The underside of a foam glider wing has open bays for spars, leads and instruments, and needs a light cover that closes the section against twist; with one on each wing, 4,000 are made a year. From the root's leading edge (x aft, y outboard, mm) the underside is flat within 0.5 behind x 29 at the root, 35 at y 540, 41 at 700 and 47 at 826, and the bays end at y 822; the hinge line of the control surfaces starts at x 178 and runs 3° forward, with hinge leaves reaching 12 ahead of it. Four servos with plugs, 32 × 38, must stay reachable from below, their rear ends 32 ahead of the hinge line and their arms 125, 330, 530 and 690 along it, as must 14 × 22 sensor boards at x 80, y 420 and 610, and a 20 × 17 sensor at (112, 420).

Because the underside is flat, the cover can be plain sheet: 3 mm bead foam, which bonds to the wing and, at 30 g a litre, weighs about 7 g.

The outline follows the flat's front edge and stops 15 mm ahead of the hinge line, 3 mm clear of the hinge leaves. It reaches to y 826, which gives 4 mm of glue land beyond the bays. An unbroken sheet would bury the servos, so each has its own window with 0.3 mm of play fore and aft. Two further windows, 54 × 32 mm, open over the sensor boards, and the one at y 420 also takes in the larger sensor.

A steel-rule die cuts outline and windows in one stroke. The edges are square and both faces alike, so the same piece, turned over, fits the other wing. One die serves all 4,000.

The model, in CadQuery:

```python
"""Wing cover. A flat foam sheet over spars, bays and leads; turned over, it fits the left wing."""

import math
import cadquery as cq

HINGE_X = 178
HINGE_SWEEP = 3
SURFACES = {"inner flap": 125, "outer flap": 330, "inner aileron": 530, "outer aileron": 690}  # each one's servo, along the hinge
RIB_T = 2
COVER_T = 3
COVER_BACK = -15
COVER_FRONT = [(29, RIB_T), (35, 540), (41, 700), (47, 826)]  # x, y: it follows the front of the flat underside
IMU_Y = (420, 610)
LID, LID_X = (54, 32), 98  # in the cover, under each inertial board
MICRO = (24, 16)
SERVO_NOSE = 6
SERVO_TOP = 6
SERVO_COLLAR = 3.5
SERVO_LUG = 4
SPLINE_H = 3
ARM_T = 1.6
ARM_TOP = SERVO_TOP + SERVO_COLLAR + SPLINE_H + 1
ARM_Z = ARM_TOP - ARM_T / 2
SERVO_U = -42  # the wing servos' axes, ahead of the hinge
CONNECTOR = (22, 4, 10.5)


def cover_outline():
    """The cover's plan."""
    back = lambda y: (HINGE_X + COVER_BACK - y * math.tan(math.radians(HINGE_SWEEP)), y)
    return [back(COVER_FRONT[0][1]), back(COVER_FRONT[-1][1]), *COVER_FRONT[::-1]]


def connector_v(servo):
    return servo - ARM_Z - MICRO[1] - CONNECTOR[1] / 2 - 0.1


def servo_window(servo):
    """In the hinge's frame: the corners of the room that a servo, its lugs, its arm and its connector take."""
    return (SERVO_U + SERVO_NOSE - MICRO[0] - SERVO_LUG - 0.3, SERVO_U + SERVO_NOSE + SERVO_LUG + 0.3, connector_v(servo) - CONNECTOR[1] / 2 - 0.3, servo + 5)


cover = (
    cq.Workplane("XY")
    .polyline(cover_outline()).close()
    .pushPoints([(LID_X, y) for y in IMU_Y])
    .rect(*LID)
    .extrude(COVER_T)
)

# on the right wing: Y runs along the hinge line
windows = cq.Workplane("XY", origin=(HINGE_X, 0, -1)).transformed(rotate=(0, 0, HINGE_SWEEP))
for servo in SURFACES.values():
    u0, u1, v0, v1 = servo_window(servo)
    windows = windows.moveTo((u0 + u1) / 2, (v0 + v1) / 2).rect(u1 - u0, v1 - v0)

result = cover.cut(windows.extrude(COVER_T + 2))
```
